The saddle is the piece of a scissor jack that meets the car: it enters a pocket under the sill, 72 x 42 mm and 12 mm deep, with the long side across the jack's arms. Below, it rests on two upper arms, each 39 mm wide, through 12 mm pins set 40 mm apart along the jack; each pin's far end is reduced to 10 mm and riveted. The arms' teeth sweep a radius of 23 mm about the pins. When the jack is folded, the saddle's lower edges come down on the lower arms' teeth, 10.2 mm below the pins. It carries 9.8 kN, sometimes on one edge, and each arm pushes its pin up and inward with as much as 14.3 kN. One is needed per jack, 100,000 a year, and it has to survive a damp boot.

The pocket wants a wide block and the arms want narrow cheeks, so the sheet has to step. The top is 65 x 36 mm, 3.5 and 3 mm clear of the pocket on each side. The cheeks come in to 39.6 mm, with 0.3 mm beside each arm.

That step decides the steel. Half the load, 4.9 kN, acts over an offset of 8.7 mm; in a section 36 mm wide and 4 mm thick the bending reaches up to 445 MPa. With the car on one edge, a single cheek can take the whole 9.8 kN: up to 890 MPa of bending and 68 MPa of compression, 958 MPa together. S355 would yield, and so would C45 in its usual tempered state, at 490 MPa. So I use 4 mm C45, formed soft in a progressive die with 6 mm inside bends, then hardened, tempered to 40 to 44 HRC for a yield of at least 1,000 MPa, and coated.

The top is 37 mm above the pins, which clears the teeth and puts the step below the pocket's rim. Under the step the cheeks widen to 66 mm lugs that hold both pins. Those lugs start 25 mm below the top, so they stay out of the pocket. Only 4 to 5 mm of metal lies below the holes: the lower arms' teeth leave no room for more, and the pins press upward.

The model, in FreeCAD:

```python
"""Saddle."""

from math import radians, tan
import FreeCAD as App
import Part
from FreeCAD import Vector

PIN_X = 20  # half the distance between two pins, and the pitch radius of the teeth
SIDE_PLAY, HOLE_PLAY = 0.3, 0.3
UPPER_PIN = (12, 10)  # shank and tail
UPPER_WIDTH = 39
SADDLE_T, SADDLE_R = 4, 6  # thick for the stepped cheeks, with the wide bends that C45 needs
SADDLE_L, SADDLE_W, SADDLE_H = 36, 65, 37  # the block enters the pad under the car's sill
SADDLE_GAP = UPPER_WIDTH + 2 * SIDE_PLAY
STEP_Z, STEP_ANGLE = 22, 60
LUG_X, LUG_TOP, LUG_BELOW, LUG_R = 33, 12, 10.2, 5


def pin_holes(pin, z, reach):
    """Two pin holes: full size in the near wall, the tail's size in the far one."""
    return [
        Part.makeCylinder((d + HOLE_PLAY) / 2, reach, Vector(x, 0, z), Vector(0, way, 0))
        for d, way in zip(pin, (-1, 1))
        for x in (-PIN_X, PIN_X)
    ]


def saddle_line():
    """Corners of the middle of the saddle's sheet, from the top down one cheek."""
    wide, narrow = (SADDLE_W - SADDLE_T) / 2, (SADDLE_GAP + SADDLE_T) / 2
    low = STEP_Z - (wide - narrow) / tan(radians(STEP_ANGLE))
    # the cheeks run on below the lugs, where the side profile cuts them off
    return [(wide, SADDLE_H - SADDLE_T / 2), (wide, STEP_Z), (narrow, low), (narrow, -2 * LUG_BELOW)]


corners = [(-y, z) for y, z in reversed(saddle_line())] + saddle_line()
points = [Vector(-LUG_X, y, z) for y, z in corners]
length = Vector(2 * LUG_X, 0, 0)
core = Part.Face(Part.makePolygon(points + points[:1])).extrude(length)
bends = [e for e in core.Edges if abs(e.Curve.Direction.x) > 0.99]
core = core.makeFillet(SADDLE_R + SADDLE_T / 2, bends)
middle = min(core.Faces, key=lambda f: f.CenterOfMass.x)
outside = middle.makeOffset2D(SADDLE_T / 2).extrude(length)
inside = middle.makeOffset2D(-SADDLE_T / 2).extrude(length)
sheet = outside.cut(inside)

# side profile: the rounded lugs and the block above them
lugs = Part.makeBox(2 * LUG_X, 2 * SADDLE_W, LUG_TOP + LUG_BELOW, Vector(-LUG_X, -SADDLE_W, -LUG_BELOW))
lugs = lugs.makeFillet(LUG_R, [e for e in lugs.Edges if abs(e.Curve.Direction.y) > 0.99])
block = Part.makeBox(SADDLE_L, 2 * SADDLE_W, SADDLE_H + 1, Vector(-SADDLE_L / 2, -SADDLE_W, 0))

result = sheet.common(lugs.fuse(block)).cut(pin_holes(UPPER_PIN, 0, SADDLE_W))
Part.show(result)
```
